The middle section of an unmanned aircraft's wing needs its upper outer surface, 2140 mm along the span, two a year. With y aft from the leading edge and z up from the flat underside, its outside follows the Bezier curve with poles (0, 35), (0, 78), (108, 123), (280, 125) and (550, 48.5); it meets the lower skin at z = 35, the neighbouring panels at x = ±1070, and a flap that turns about y = 562, z = 20.9 with a nose radius of 21.5. It is bonded, from the leading edge to y = 532, to rigid foam standing on spars at y = 207 and 495, is squeezed along the span by 0.3 % at limit load, stands in sun and rain, and must let eight M8 cap screws with 13 mm heads pass down at x = ±166 and ±1000 over both spars.

The foam holds this skin's shape, so the skin itself can be thin: 0.8 mm ABS, about 1.1 kg for the whole surface. Backed by the foam it is estimated to buckle at 0.4 % strain, against the 0.3 % asked; a test panel has to confirm that. Heat uses this margin up: per kelvin ABS grows by about 0.009 % and the aluminium spars by 0.0023 %, so a wing bonded at 20 °C and flown at 40 °C squeezes its skin by a further 20 × 0.0067 = 0.13 %, and 0.43 % is past the estimate. The skin must therefore be bonded at 40 °C, and its two ends trimmed and its holes drilled only after that, because by then it has outgrown the spars by 1.4 mm at each end; the z = 35 edge is trimmed before, or it would foul the lower skin.

At two a year a simple plug and a formed sheet are enough. The curve leaves the z = 35 joint vertically, so the leading edge has no undercut and the skin lifts straight off. The joint edge and both ends are trimmed back 0.09 mm so that they don't ride on their neighbours.

The rear edge is cut at y = 550, 12 mm ahead of the flap's hinge, where the skin passes over the flap's round nose as a shroud. Eight 15 mm holes give the 13 mm screw heads 1 mm all round. They face up, and left open they would let rain in on the foam and the spars, so once the screws are tight each is closed from outside with a 25 mm disc of weatherproof tape, which grips 5 mm all round and is renewed whenever its screw has been out. The two rear holes at x = ±166 lie under the fuselage's fairing, so their discs go over the 15 mm holes in the fairing. Paint protects the ABS from the sun.

CAD program (build123d, mm):

```python
"""Centre upper skin."""

from collections import namedtuple
from build123d import *

Bore = namedtuple("Bore", "at along d depth kind", defaults=["drill"])
PITCH = {3: 0.5, 4: 0.7, 5: 0.8, 6: 1, 8: 1.25, 10: 1.5, 12: 1.75}
X, Y, Z = Vector(1, 0, 0), Vector(0, 1, 0), Vector(0, 0, 1)
LOW = (Align.CENTER, Align.CENTER, Align.MIN)
TRIM = 0.09  # a formed edge stands back from its joint
CENTRE_HALF = 1070
CHORD = 700
SURFACE_CHORD, SHROUD = 138, 12  # hinge to trailing edge; the skins end this far ahead of the hinge
HINGE_Y = CHORD - SURFACE_CHORD
SKIN_END = HINGE_Y - SHROUD
SKIN = 0.8
NOSE_LINE = 35
SHROUD_Z = 48.5
ROOT_CURVE = [(0, NOSE_LINE), (0, 78), (108, 123), (280, 125), (SKIN_END, SHROUD_Z)]
SPAR_Y, REAR_SPAR_Y = 207, 495
WING_BOLT_X, BOLT_WELL = 166, 15
BOOM_X = 1000


def drill(bores):
    """Sinks the holes into the piece that is being built."""
    for b in bores:
        with Locations(Plane(b.at, z_dir=b.along)):
            if b.kind == "blind":
                Cylinder((b.d - PITCH[b.d]) / 2, b.depth + 3 * PITCH[b.d], align=LOW, mode=Mode.SUBTRACT)
            Cylinder(b.d / 2, b.depth, align=LOW, mode=Mode.SUBTRACT)


def block(x0, x1, y0, y1, z0, z1, mode=Mode.ADD):
    """A box between those limits, in the piece that is being built."""
    with Locations(((x0 + x1) / 2, (y0 + y1) / 2, (z0 + z1) / 2)):
        Box(abs(x1 - x0), abs(y1 - y0), abs(z1 - z0), mode=mode)


def across(x):
    """The plane across the span at x: its own x runs aft and its y up."""
    return Plane((x, 0, 0), x_dir=Y, z_dir=X)


def on_curve(curve, t, inset=0.0, side=1):
    """A point of a Bezier curve, moved inward; side is 1 for an upper and -1 for a lower surface."""
    level = [Vector(*p) for p in curve]
    while len(level) > 2:
        level = [a + (b - a) * t for a, b in zip(level, level[1:])]
    way = (level[1] - level[0]).normalized()
    p = level[0] + (level[1] - level[0]) * t + Vector(way.Y, -way.X) * (side * inset)
    return p.X, p.Y


def contour(curve, inset=0.0, side=1, steps=24):
    """Such points from the leading edge aft."""
    return [on_curve(curve, k / steps, inset, side) for k in range(steps + 1)]


def surface_line(curve, to, inset=0.0, side=1):
    """That curve, and its straight run-out as far as y = to."""
    points, way = contour(curve, inset, side), Vector(*curve[-1]) - Vector(*curve[-2])
    y, z = points[-1]
    bent = Edge.make_spline([Vector(*p) for p in points], parameters=list(range(len(points))))
    return [bent, Edge.make_line((y, z), (to, z + (to - y) * way.Y / way.X))]


def between(first, second):
    """The face between two lines that both run aft."""
    ends = [(first[k] @ t, second[k] @ t) for k, t in ((0, 0), (-1, 1))]
    return Face(Wire([*first, *second, *[Edge.make_line(a, b) for a, b in ends if (a - b).length > 1e-6]]))


def skin_section(curve, to, wall, side=1):
    return between(surface_line(curve, to, 0, side), surface_line(curve, to, wall, side))


def station(y):
    """The plane across the aircraft at y: its own x runs along the span and its y up."""
    return Plane((0, y, 0), x_dir=X, z_dir=-Y)


WING_BOLT_PLACES = [(side * x, y) for x in (WING_BOLT_X, BOOM_X) for y in (SPAR_Y, REAR_SPAR_Y) for side in (-1, 1)]
CENTRE_UPPER_BORES = [Bore((x, y, 108 if y == SPAR_Y else 68), -Z, BOLT_WELL, 14) for x, y in WING_BOLT_PLACES]


def trim_skin(x0, x1, parting, side):
    """Cuts the skin that is being built to its span, and to its side of the parting."""
    block(x0 + TRIM, x1 - TRIM, -1, CHORD, parting + side * TRIM, parting + side * 200, Mode.INTERSECT)


with BuildPart() as skin:
    extrude(across(0) * skin_section(ROOT_CURVE, SKIN_END + 10, SKIN), amount=CENTRE_HALF, both=True)
    split(bisect_by=station(SKIN_END), keep=Keep.TOP)
    trim_skin(-CENTRE_HALF, CENTRE_HALF, NOSE_LINE, 1)
    drill(CENTRE_UPPER_BORES)  # closed with tape once the screws are tight

result = skin.part
```
